Please design the piece that closes the back of a 690 V circuit breaker's moulded base. Live M8 bolt heads end 4 mm inside the rear plane, and earthed metal may lie behind it.

Datum: the centre line and the lower edge of the base's rebate. The rebate is 1.5 mm deep, 416 mm wide up to height 280, then 396 mm wide up to height 306. Its corners are sharp. Nothing may stand out behind the rear plane.

The base has 2.5 mm pilot holes, 9 mm deep, at these distances either side of the centre and heights: 69/17, 65/109, 65/229, 201/77 and 201/257.

It carries no load but its own weight. It must insulate, and resist tracking and heat near switching arcs. We need 2,000 a year.

The job is insulation over a large, flat area, so I use 1.5 mm GPO-3 glass-polyester laminate, which resists tracking and fills the rebate's depth exactly. It leaves 2.5 mm to the bolt heads.

The outline is routed. A mould for a flat sheet would earn nothing at 2,000 a year, and a laser would char the edge into a conducting path. The sheet is 415 mm wide, stepping in to 395 mm near the top, and 305 mm high. That gives 0.5 mm of play along the rebate's edges. Corners have a 2 mm radius, except the two inner ones. There 2 mm is too much: the sheet runs 0.12 mm into the base's sharp corners. These two have a 1 mm radius, routed with a 2 mm cutter, which clears the base by 0.3 mm.

Ten holes of 3.5 mm take 2.9 mm tapping screws. They are countersunk to 6.3 mm from behind. The countersink is 1.4 mm deep and leaves 0.1 mm of straight hole. A countersink of 5.5 mm, the width of the head itself, is too small: a standard head is up to 1.7 mm high, with a rim of about 0.4 mm above its cone, so it can stand 0.4 mm out behind the rear plane. In 6.3 mm it lies flush. The heads reach 0.2 mm into the base, where they are 3.3 mm wide, so I ask the base's designer to countersink the mouths of its pilot holes to 3.5 mm.

The part in FreeCAD (millimetres):

```python
"""Rear sheet. Its rear face is z = 0; y is height, and the lower edge of the base's rebate is y = 83."""

import FreeCAD as App
import Part
from FreeCAD import Vector

BOTTOM = 80
TOP = 392
HANDS = (-1, 1)
OUTER_BAY = 204
SHEET_T = 1.5
BOLT_X = 205.5
BOLT_Z = (66, 371)
SHEET_SCREWS = [(s * x, z) for s in HANDS for x, z in ((69, 100), (65, 192), (65, 312), (201, 160), (201, 340))]
SHEET_HOLE = 3.5
SHEET_SINK = 6.3  # sinks the head's rim as well as its cone


def plate(corners, t):
    """A plate through corners (x, y, radius)."""
    points = [Vector(x, y, 0) for x, y, _ in corners]
    face = Part.Face(Part.makePolygon(points + points[:1]))
    solid = face.extrude(Vector(0, 0, t))
    for x, y, radius in corners:
        middle = Vector(x, y, t / 2)
        upright = [e for e in solid.Edges if (e.CenterOfMass - middle).Length < 0.01]
        solid = solid.makeFillet(radius, upright)
    return solid


def rear_blank():
    x0, x1, z0, z1, z2 = OUTER_BAY + 3.5, BOLT_X - 8, BOTTOM + 3.5, BOLT_Z[1] - 8.5, TOP - 3.5
    half = [(x0, z0, 2), (x0, z1, 2), (x1, z1, 1), (x1, z2, 2)]  # the inner corner clears the base's sharp one
    return plate(half + [(-x, z, r) for x, z, r in half[::-1]], SHEET_T)


# Screw holes, countersunk at 90 degrees from the z = 0 face
cutters = []
for x, y in SHEET_SCREWS:
    at = Vector(x, y, 0)
    cutters.append(Part.makeCylinder(SHEET_HOLE / 2, SHEET_T, at))
    cutters.append(Part.makeCone(SHEET_SINK / 2, 0, SHEET_SINK / 2, at))

result = rear_blank().cut(cutters).removeSplitter()
Part.show(result)
```
